Two of these side by side hold up the head of a small wooden toy rover. Datum: the deck's top face, at the middle of this piece's foot.

The deck is 3 mm thick, with a slot of 7.9 mm fore and aft by 2.96 mm across at the datum. The head's floor, also 3 mm thick, has the same slot straight above; its underside is 64.5 mm up. A 3 mm shelf enters from the side with a tab 8 mm wide fore and aft, centred 13.5 mm up, and braces the neck.

The deck ends 11 mm ahead of the datum, and a motor begins 14 mm behind it. A knock on the face puts 5 N rearward on each piece, 72.5 mm up. Children of 8 assemble it by hand, without glue. Yearly need: 100,000.

The knock bends this piece fore and aft, so a flat sheet standing on edge in that direction suits it. It is laser-cut from 3 mm plywood, 16 mm deep and 64.5 mm between shoulders.

Between the shoulders, the weakest section is at the shelf's slot. The slot is 7.9 mm long and leaves 4.05 mm of wood on each side. The knock gives 5 N x 59 mm = 295 N·mm there, on 113 mm³, or 2.6 MPa. A post only as deep as the 8 mm tab would have almost no wood left beside the slot.

An 8 mm tab at each end enters deck and head floor, with 4 mm shoulders on either side to set the height and resist rocking. The tabs are 0.1 mm longer than their slots and have 0.4 mm chamfers, so they start easily and then hold by friction. Top and bottom tabs are equal.

The part in build123d (millimetres):

```python
"""Post, drawn lying flat: x runs fore and aft, y is up and z goes through the sheet. The origin is the middle of the shoulder that stands on the deck, on one face of the sheet."""

from build123d import *

PLY = 3  # the slots follow the thickness that the batch measures
TAB = 8
GRIP = 0.1  # a slot is so much shorter than its tab
SLOT_W = PLY - 0.04  # pinches the tab's faces
LEAD_IN = 0.4  # chamfer on the tabs
BASE_TOP = 27.5
POST_DEPTH = 16
SHELF_H = 15
HEAD_Z = 100
HEAD_FLOOR_Z = -8
POST_H = HEAD_Z + HEAD_FLOOR_Z - BASE_TOP
UPWARD = (Align.CENTER, Align.MIN)


def tab(length):
    """Corners of a tab that points along +y from the origin, one sheet high."""
    half = length / 2
    return [(-half, 0), (half, 0), (half, PLY - LEAD_IN), (half - LEAD_IN, PLY), (LEAD_IN - half, PLY), (-half, PLY - LEAD_IN)]


with BuildPart() as post:
    with BuildSketch():
        Rectangle(POST_DEPTH, POST_H, align=UPWARD)
        Polygon(*tab(TAB), align=None, rotation=180)
        with Locations((0, POST_H)):
            Polygon(*tab(TAB), align=None)  # into the head floor
        with Locations((0, SHELF_H - PLY / 2)):
            Rectangle(TAB - GRIP, SLOT_W, mode=Mode.SUBTRACT)
    extrude(amount=PLY)

result = post.part
```
